Design the rigid front of a C14 cord plug, which latches in a PDU outlet. 200,000 a year.

Datum: the plug's mouth x = 0, on its axis, z toward earth, with the plug fully home.

- Outlet: boss 23 x 15.8 mm fills a recess, by IEC 60320, of 24.25 x 16.3 mm and 17 mm deep. The well round the plug is 27.9 x 19.9 mm; its earth-side corners are bevelled.
- Latch window in the well's earth-side wall: 11 mm wide, x = 2 to 6. The outlet's face is at x = 17.
- Three pins, 2 x 4 mm, at y ±7, z −2 and y 0, z +2. Each has a collar 4.8 mm across at x = 18 to 19 and a 3.2 mm barrel behind.
- A soft grip is moulded on behind x = 18.5, 27.5 x 19.5 mm outside. It must not come off.

The latch holds a 100 N pull and opens with at most 20 N from a finger outside the outlet. The mould may have two side cores. V0.

The latch decides the material: PA6-GF30 V0 is springy enough to flex and strong enough to hold. The skirt is moulded round the pins, whose collars lie buried in a 3 mm floor.

The finger stays behind x = 17 and the hook sits at x = 5.8, so the arm is rooted at x = 29.5, in a tray that reaches back into the grip. It is 10 mm wide and 1.15 mm thick at the root. The hook catches 0.6 mm of the window's edge. Clearing it takes 4 to 14 N, depending on where the pad is pressed, and up to 19 N if the plug sits against the latch side of the well. At 100 N the arm's thinnest section, under the ring mark, sees about 75 MPa.

A rib in the tray, 0.6 mm under the pad, stops a hard pinch from overbending the arm out of the outlet.

The room under the arm opens to the mouth, so the core that forms the recess forms it too. Behind, a hollow neck with a 1.5 mm thick flange keys the grip.

The part in CadQuery (millimetres):

```python
"""Skirt."""

import math
import cadquery as cq

DRAFT, LEAN, PLAY = 0.5, 1, 0.1
POLE_Y, POLE_Z = 7, 2  # line and neutral 14 apart, earth 4 off
POLES = {"line": (-POLE_Y, -POLE_Z), "neutral": (POLE_Y, -POLE_Z), "earth": (0, POLE_Z)}
PIN_T, PIN_W, PIN_L = 2, 4, 12
RECESS_W, RECESS_H, RECESS_L, RECESS_BEVEL, RECESS_R = 24.25, 16.3, 17, 4.7, 1.5
PANEL_R = 0.6
PLUG_W, PLUG_H, PLUG_BEVEL, PLUG_R, SKIRT_L, SKIRT_EDGE = 27.5, 19.5, 5.7, 3, 18.5, 0.4
LATCH_X, LATCH_W, SLIT, WINDOW_END, WINDOW_W, MARK_X, MARK_D, MARK_W, MARK_H = 2.2, 10, 1, 9.5, 13.2, 14.3, 5.6, 1, 0.1
HOOK_CREST, HOOK_END, HOOK_H, PANEL_END = 5, 5.8, 0.6, 31.3
LATCH_ROOT, LATCH_T, LATCH_RISE, TIP_T, TRAY_Z, TRAY_FLOOR = 29.5, 1.15, 0.2, 0.8, 5, 6.8
PAD_RIBS, PAD_RIB_R = (19.6, 21.2, 22.8), 0.6
PAD_STOP_W, PAD_STOP_H = 1.2, 1.3
FLOOR_END, SPIGOT_END, SPIGOT_W, SPIGOT_H, SPIGOT_BEVEL, SPIGOT_R, SPIGOT_WALL, KEY_L = 20, 22, 19.6, 10.4, 2.5, 1.5, 1.2, 1.5
COLLAR_X, COLLAR_D, COLLAR_L = 18, 4.8, 1
CRIMP_D, CRIMP_END = 3.2, 25.5


def across(x):
    return cq.Workplane("YZ", origin=(x, 0, 0))


def mirrored(half):
    return [*half, *[(-y, z) for y, z in reversed(half)]]


def keyed(x, w, h, bevel, r, lean=0):
    """The IEC outline across the axis, bevelled on the earth side; its sides may lean in from z = 0."""
    slope = math.tan(math.radians(lean))
    waist = [(w / 2, 0)] if lean else []
    half = [(w / 2 - slope * h / 2, -h / 2), *waist, (w / 2 - slope * (h / 2 - bevel), h / 2 - bevel), (w / 2 - bevel, h / 2)]
    points = mirrored(half)
    outline = cq.Sketch().polygon([*points, points[0]]).vertices().filter(lambda v: abs(v.Center().y) > PLAY).fillet(r)
    return across(x).placeSketch(outline)


def pins():
    """IEC 60320 C14 pins, 2 x 4, with their collars and barrels."""
    poles = list(POLES.values())
    blades = across(RECESS_L - PIN_L).pushPoints(poles).rect(PIN_T, PIN_W).extrude(COLLAR_X - RECESS_L + PIN_L)
    collars = across(COLLAR_X).pushPoints(poles).circle(COLLAR_D / 2).extrude(COLLAR_L)
    barrels = across(COLLAR_X + COLLAR_L).pushPoints(poles).circle(CRIMP_D / 2).extrude(CRIMP_END - COLLAR_X - COLLAR_L)
    return blades.union(collars).union(barrels)


def recess():
    """IEC 60320 C14 recess, at size half way down."""
    grow = RECESS_L * math.tan(math.radians(DRAFT))
    return keyed(0, RECESS_W + grow, RECESS_H + grow, RECESS_BEVEL, RECESS_R).extrude(RECESS_L, taper=DRAFT)


def spigot_section(x, grow=0):
    return keyed(x, SPIGOT_W + 2 * grow, SPIGOT_H + 2 * grow, SPIGOT_BEVEL + grow, SPIGOT_R + grow / 2, LEAN)


def spigot():
    """The skirt's neck and flange, on which the plug body is keyed."""
    neck = spigot_section(SKIRT_L, SPIGOT_WALL).extrude(SPIGOT_END - SKIRT_L)
    flange = spigot_section(SPIGOT_END - KEY_L, 2 * SPIGOT_WALL).extrude(KEY_L)
    return neck.union(flange)


def tray():
    """It carries the latch arm's root behind the outlet's face, and keeps the plug body's melt from the arm."""
    x0 = SKIRT_L - PLAY
    return (
        cq.Workplane("XY", origin=((x0 + PANEL_END) / 2, 0, TRAY_Z))
        .rect(PANEL_END - x0, LATCH_W + 4 * SLIT)
        .extrude(PLUG_H / 2 - TRAY_Z, taper=DRAFT)
    )


def latch_room():
    """The room under the arm, open to the skirt's mouth."""
    top = PLUG_H / 2
    side = (
        cq.Sketch()
        .polygon([(0, TRAY_FLOOR), (LATCH_ROOT, TRAY_FLOOR + LATCH_RISE), (LATCH_ROOT, top - LATCH_T), (HOOK_END, top + LATCH_RISE - LATCH_T),
                  (LATCH_X, top - TIP_T), (0, top - TIP_T), (0, TRAY_FLOOR)])
        .vertices(">X")
        .fillet(SLIT / 2)
    )
    room = cq.Workplane("XZ").placeSketch(side).extrude(LATCH_W / 2, both=True)
    # a rib on the tray's floor stops the pad before the arm takes a set
    length = LATCH_ROOT - PAD_RIBS[0]
    grow = length * math.tan(math.radians(DRAFT))
    stop = (
        cq.Workplane("YZ", origin=(PAD_RIBS[0], 0, TRAY_FLOOR + PAD_STOP_H / 2))
        .rect(PAD_STOP_W, PAD_STOP_H)
        .workplane(offset=length)
        .rect(PAD_STOP_W + 2 * grow, PAD_STOP_H + 2 * grow)
        .loft(ruled=True)
    )
    return room.cut(stop)


top, crest = PLUG_H / 2, PLUG_H / 2 + LATCH_RISE + HOOK_H

window = (
    cq.Workplane("XY", origin=((LATCH_X - SLIT + WINDOW_END) / 2, 0, TRAY_FLOOR))
    .rect(WINDOW_END - LATCH_X + SLIT, WINDOW_W)
    .extrude(top - TRAY_FLOOR)
    .edges("|Z")
    .fillet(PANEL_R)
)
arm = (
    cq.Workplane("XY", origin=(LATCH_X + LATCH_ROOT / 2, 0, TRAY_FLOOR))
    .rect(LATCH_ROOT, LATCH_W)
    .extrude(top - TRAY_FLOOR)
)
slots = (
    cq.Workplane("XY", origin=((LATCH_X + LATCH_ROOT) / 2, 0, TRAY_FLOOR))
    .pushPoints([(0, side * (LATCH_W + SLIT) / 2) for side in (1, -1)])
    .slot2D(LATCH_ROOT - LATCH_X, SLIT)
    .extrude(top - TRAY_FLOOR)
)
slits = window.cut(arm).union(slots)

skirt = (
    keyed(0, PLUG_W, PLUG_H, PLUG_BEVEL, PLUG_R, LEAN)
    .extrude(SKIRT_L)
    .faces("<X")
    .edges()
    .fillet(SKIRT_EDGE)
    .union(spigot())
    .cut(spigot_section(FLOOR_END).extrude(SPIGOT_END - FLOOR_END))
    .union(tray())
    .cut(recess())
    .cut(latch_room())
    .cut(slits)
    .cut(pins())  # the pins' collars are buried in the floor
)

# the hook catches in a window of the outlet's wall, which lies 0.2 above the skirt and reaches to its floor
hook = (
    cq.Workplane("XZ")
    .polyline([(LATCH_X, top), (RECESS_L, top), (HOOK_END, top + LATCH_RISE), (HOOK_END, crest), (HOOK_CREST, crest)])
    .close()
    .extrude(LATCH_W / 2, both=True)
)

# the pad stays outside the outlet
pad = (
    cq.Workplane("XZ")
    .pushPoints([(x, top) for x in PAD_RIBS])
    .circle(PAD_RIB_R)
    .extrude(LATCH_W / 2, both=True)
)

# ring on the arm
mark = (
    cq.Workplane("XY", origin=(MARK_X, 0, top - MARK_H))
    .circle(MARK_D / 2)
    .circle(MARK_D / 2 - MARK_W)
    .extrude(HOOK_H)
)

result = skirt.union(hook).union(pad).cut(mark)
```
